Design a shelf for a drone's satellite receiver, high in the tail boom so that its compass stays away from the motor leads in the belly.

- Two plywood cross frames face each other 175 mm apart. The front one's rear face is the datum.
- Each frame is 3 mm thick and has a slot of 20.15 x 3.15 mm on the centreline, its lower edge 36 mm above the shell's seam.
- Receiver: 50 mm round, 14 high, 30 g, centred 85 mm behind the datum, on top, removable.
- Motor leads come through the front frame on the centreline, 17 mm below the seam. They curve down, 26 mm below it at 14 mm behind the datum, and pass 70 mm below it under the receiver. Keep the compass at least 100 mm from them.
- Width available: 80 mm.
- Manoeuvres reach 4 g.
- 60 a year.

At 4 g the receiver weighs 1.2 N, so the shelf needs hardly any strength. A flat strip of 3 mm plywood, 54 mm wide, is enough, cut by laser with a 20 mm tab at each end that passes through the frame's slot. The tabs set its height and hold it square while the glue cures. Plywood is also non-magnetic, which a compass needs.

Three 34 mm holes lighten it. The middle one lies under the receiver and leaves an 8 mm ring for foam tape. There the strip is down to two bars of 10 mm: 1.2 N x 175 / 4 = 52 N mm over 30 mm3 is under 2 MPa.

The top face lies 39 mm above the seam, 109 mm over the motor leads. They come nearer just behind the front frame, 71 mm ahead of the receiver's centre and 26 mm below the seam. From the middle of the receiver, 7 mm above the shelf, that is √(71² + 72²) = 101 mm, which keeps the 100 mm with almost nothing to spare; from the top face itself it is only 96 mm. So the compass must sit at least 6 mm above the shelf and no further forward than the receiver's centre, and the leads must ride no higher behind the front frame.

CAD program (build123d, mm):

```python
"""Aft shelf.

y counts from the aircraft's nose: the datum, the front frame's rear face, lies at y = 625. z = 0 is the shelf's underside, 36 above the seam.
"""

from functools import cache
from build123d import *

PLY = 3
WING_FRAME = 622
AFT_FRAME = 800
TAB = 20
AFT_SHELF_W = 54
GNSS_Y = 710
UP = (0, 0, 1)


def plate(sketch, thickness):
    with BuildPart() as part:
        extrude(sketch, amount=thickness, dir=UP)
    return part.part


@cache
def make_aft_shelf():
    length = AFT_FRAME - WING_FRAME - PLY
    with BuildSketch() as shape:
        with Locations((0, AFT_FRAME - length / 2)):
            Rectangle(AFT_SHELF_W, length)
            Rectangle(TAB, length + 2 * PLY)
        with Locations((0, WING_FRAME + 32), (0, GNSS_Y), (0, AFT_FRAME - 32)):
            Circle(17, mode=Mode.SUBTRACT)
    return plate(shape.sketch, PLY)


result = make_aft_shelf()
```
